Three of these stand between the magnet and the fixed plate of a small holding brake, and their length decides how far the armature travels on release.

- Between the two faces lie the armature, 2.85 mm, and the friction disc, 4.0 mm. The free gap must be 0.15 mm, within 0.03 mm.
- One M2.5 screw passes through each and clamps the plate to the magnet.
- The armature slides along them on notches 4.65 mm wide and needs 0.1 to 0.2 mm of play there.
- Side load from the armature: up to 26 N, if one of them takes it all. The brake's springs pull 33 N along each screw.
- Dry, with some lining dust.
- 120,000 a year.

The length follows from the stack: 2.85 + 4.0 + 0.15 = 7.0 mm. Its tolerance matters more than anything else here, because the magnet's pull drops quickly as the gap grows. The tubes are drilled and parted from bright free-cutting bar, then ground to length and graded. A set of three from one grade keeps the plate parallel. The grade is picked for each brake, to the measured thickness of its armature and disc plus 0.15 mm, and that brings the gap within 0.03 mm.

The outside is 4.5 mm, which leaves 0.15 mm of play in the armature's notches. Bright bar has that size and finish already, so the sliding surface needs no cut.

A 2.7 mm bore passes the M2.5 screw and leaves a 0.9 mm wall. The end faces have 10 mm² to carry the clamping force. The ends are plain and alike, so the piece can go in either way up.

CAD program (build123d, mm):

```python
"""Brake spacer."""

from build123d import *

BRAKE_Z = 31
BRAKE_L = 19
BRAKE_GAP = 0.15  # within 0.03, by the grade of the spacers; it releases until wear has doubled it
ARMATURE_T = 2.85
DISC_T = 4
SPACER_D = 4.5
SPACER_BORE = 2.7
POLE_FACE_Z = BRAKE_Z + BRAKE_L
ARMATURE_Z = POLE_FACE_Z + BRAKE_GAP
DISC_Z = ARMATURE_Z + ARMATURE_T
FIXED_PLATE_Z = DISC_Z + DISC_T
SPACER_L = FIXED_PLATE_Z - POLE_FACE_Z
STANDING = (Align.CENTER, Align.CENTER, Align.MIN)
inside = SPACER_BORE
outside = SPACER_D
length = SPACER_L

with BuildPart() as tube:
    Cylinder(outside / 2, length, align=STANDING)
    Hole(inside / 2)

result = tube.part
```
